A track sprocket is keyed to its gearbox shaft and must not creep off the end. This piece goes between the end bolt and the sprocket's hub.

- Hub end face: flat, 48.7 mm across, with a 25 mm bore that a 0.5 mm chamfer opens to 26 mm at the face. An 8 mm keyway, open at the face, reaches 15.8 mm from the axis.
- The shaft ends 1 mm below that face and has an M8 thread on the axis.
- The bolt has an 18 mm flange and is tightened to about 17 kN.
- The key must stay in too. It carries the drive torque; this piece does not.
- It turns at 111 rpm in mud and water, and comes off whenever a sprocket is changed.
- Yearly need: 800.

The bolt's flange is smaller than the hub's bore, so something stiff has to bridge the gap. A plain disc does it, cut by laser from 6 mm S235, then tumbled and zinc-plated.

The keyway's corners lie 16.3 mm from the axis. A 38 mm disc covers them with 2.7 mm to spare, so it holds the key as well, and it stays inside the 48.7 mm hub face.

Because the shaft ends 1 mm short, the disc presses on the hub alone and clamps it along the shaft. The bolt bears at about 7 mm radius and the hub from 13, so 17,000 x 6 / π = 32 N m bends the disc across its diameter. On (38 - 9) x 6² / 6 = 174 mm³ that is 187 MPa, below the 235 MPa yield. The centre hole is 9 mm, normal clearance for M8.

CAD program (FreeCAD, mm):

```python
"""Sprocket washer."""

import FreeCAD as App
import Part
from FreeCAD import Vector

CLEAR = {3: 3.4, 4: 4.5, 6: 6.6, 8: 9, 10: 11, 12: 13}  # clearance holes
END_WASHER_D, END_WASHER_T = 38, 6  # it spans the hub's bore and keyway
d = END_WASHER_D
bore = CLEAR[8]
length = END_WASHER_T
edge = 0.0

part = Part.makeCylinder(d / 2, length)
part = part.cut(Part.makeCylinder(bore / 2, length))
if edge:
    circles = [e for e in part.Edges if isinstance(e.Curve, Part.Circle)]
    part = part.makeChamfer(edge, circles)

result = part
Part.show(result)
```
